Design the free upright of a left-hand glazed door, 842 high and 26 thick, in dark unstained wood; 120 a year.

In mm from mid-height, free edge and front face: rails butt 70 in, with tenons 9.8 thick, 30 long, 13 back, 371–401 above and below. The 4 mm pane lies 8 back, ending 61.5 in and 369.5 above and below; 12 mm deep strips hold it from behind.

A handle on the front takes two 3.5 x 45 countersunk screws from inside, 35 in, 228 and 356 below. Catch strikes sit on the inner face, 413.5 above and 399.5 below: 1.2 thick, each with two 2.5 x 12 screws 15.5 and 35.5 in. Opening takes about 20 N.

The hinge pin is 387 from the free edge, 2 in front. The neighbouring door is 4 away, but only 0.9 in damp weather, and this door must open past it.

The tight spot is the free edge. Turning about a pin 387 mm away, a square back corner would swing about 1 mm past the front edge, more than the 0.9 mm left in damp weather. The edge is therefore bevelled by 1.5 mm toward the back.

Otherwise it is a 70 x 26 mm walnut bar, rebated and mortised on the router. The rebate is 10 mm wide and 18 deep from the back, enough for the pane and its strips, and leaves an 8 mm lip. The mortises are 31 mm deep for 30 mm tenons.

Handle holes are 4 mm, so the screws pass freely and pull the handle tight; they are countersunk on the inner face. The strikes' pilots are 1.8 mm in diameter and 11.8 deep, well short of the front. The lower strike's inner pilot passes 2.6 mm from the bottom of a mortise, so the drilling has to be true.

CAD program (OpenSCAD, mm):

```openscad
// Upper left stile.

$fn = 96;

HEIGHT = 1850;
POST_W = 60;
FOOT_H = 30;  // room under the base rails
BASE_H = 35;
BOARD = 26;  // thickness of shelves, floor, top and doors
SHELVES = 5;
SHELF_PITCH = 289;
EASE = 1.5;  // on the long edges of frames and the front edges of shelves
GROOVE = 10;
MORTISE_D = 31;
BITE = 0.8;  // a mortise's round ends close in on the tenon's corners, and so place the rail
SHOULDER = 20;
GAP = 2;
STILE_W = 70;
GLAZED_RAIL_W = 60;
MEET = 4;  // gap between the doors of a pair, of which damp takes 3
LEAD = 1.5;  // the bevel that lets one door pass the other
REBATE = 10;
HANDLE_HOLES = 128;
HANDLE_FROM_END = 65;
CATCH_X = 27;
PLATE_T = 1.2;
STRIKE_HOLES = 20;
STRIKE_Z = 9.5;
STRIKE_BIAS = 0.5;  // toward the hinge, as the door's arc and damp both carry the spear the other way
HANDLE_SCREW = [3.5, 45, 2.5];
CATCH_SCREW = [2.5, 12, 1.8];  // pan head
CLEAR = 0.5;  // a clearance hole over its screw
SIDES = [-1, 1];
SILL = FOOT_H + BASE_H;
HEAD = HEIGHT - POST_W;
LEVELS = [for (k = [0 : SHELVES]) SILL + k * SHELF_PITCH];  // undersides of floor and shelves
MIDDLE = LEVELS[3];
LIP = (BOARD - GROOVE) / 2;
SPLIT = MIDDLE + BOARD / 2;
UPPER_H = HEAD - SPLIT - 1.5 * GAP;
GLAZED_H = UPPER_H - 2 * GLAZED_RAIL_W;
STRIKE_X = CATCH_X - MEET / 2 + STRIKE_BIAS;  // from a door's free edge
EPS = 0.01;

function pilot_depth(screw, through) = screw[1] - through + 1;

// A free stile's section.
module bevelled() {
    hull() {
        polygon([[EASE, 0], [LEAD + EASE, BOARD], [LEAD, BOARD - EASE], [0, EASE]]);
        for (y = [EASE, BOARD - EASE])
            translate([STILE_W - EASE, y])
                circle(r = EASE);
    }
}

// The upright mortise for a tenon from z0 to z1, or a groove, in the stile's inner edge.
module slot_tool(z0, z1, depth) {
    hull()
        for (e = SIDES)
            translate([STILE_W - depth, BOARD / 2, (z0 + z1) / 2 + e * (abs(z1 - z0) / 2 - BITE)])
                rotate([0, 90, 0])
                    cylinder(d = GROOVE, h = depth + EPS);
}

module stile() {
    inside = GLAZED_H / 2 + REBATE;
    difference() {
        linear_extrude(height = UPPER_H, center = true)
            bevelled();
        slot_tool(-inside - GROOVE, inside + GROOVE, REBATE);
        for (e = SIDES)
            slot_tool(e * inside, e * (UPPER_H / 2 - SHOULDER), MORTISE_D);
        translate([STILE_W - REBATE, LIP, -inside])
            cube([2 * REBATE, BOARD, 2 * inside]);
    }
}

// A hole from the front face down.
module hole(d, depth) {
    translate([0, BOARD - depth, 0])
        rotate([-90, 0, 0])
            cylinder(d = d, h = depth + EPS);
}

// A through hole, countersunk at 90 degrees in the front face.
module csk_hole(d, csk_d) {
    hole(d, BOARD + EPS);
    translate([0, BOARD - csk_d / 2, 0])
        rotate([-90, 0, 0])
            cylinder(r1 = 0, r2 = csk_d / 2 + EPS, h = csk_d / 2 + EPS);
}

// Along a free stile: its two strikes, and its two handle screws. Left stiles stand upside down.
half = UPPER_H / 2;
near = STRIKE_Z + (BOARD - GAP) / 2;
far = STRIKE_Z - GAP;
strikes = [half - near, far - half];
handle = [for (k = [0, 1]) half - HANDLE_FROM_END - k * HANDLE_HOLES];

difference() {
    stile();
    for (z = strikes, e = SIDES)
        translate([STRIKE_X + e * STRIKE_HOLES / 2, 0, z])
            hole(CATCH_SCREW[2], pilot_depth(CATCH_SCREW, PLATE_T));
    for (z = handle)
        translate([STILE_W / 2, 0, z])
            csk_hole(HANDLE_SCREW[0] + CLEAR, 2 * HANDLE_SCREW[0]);
}
```
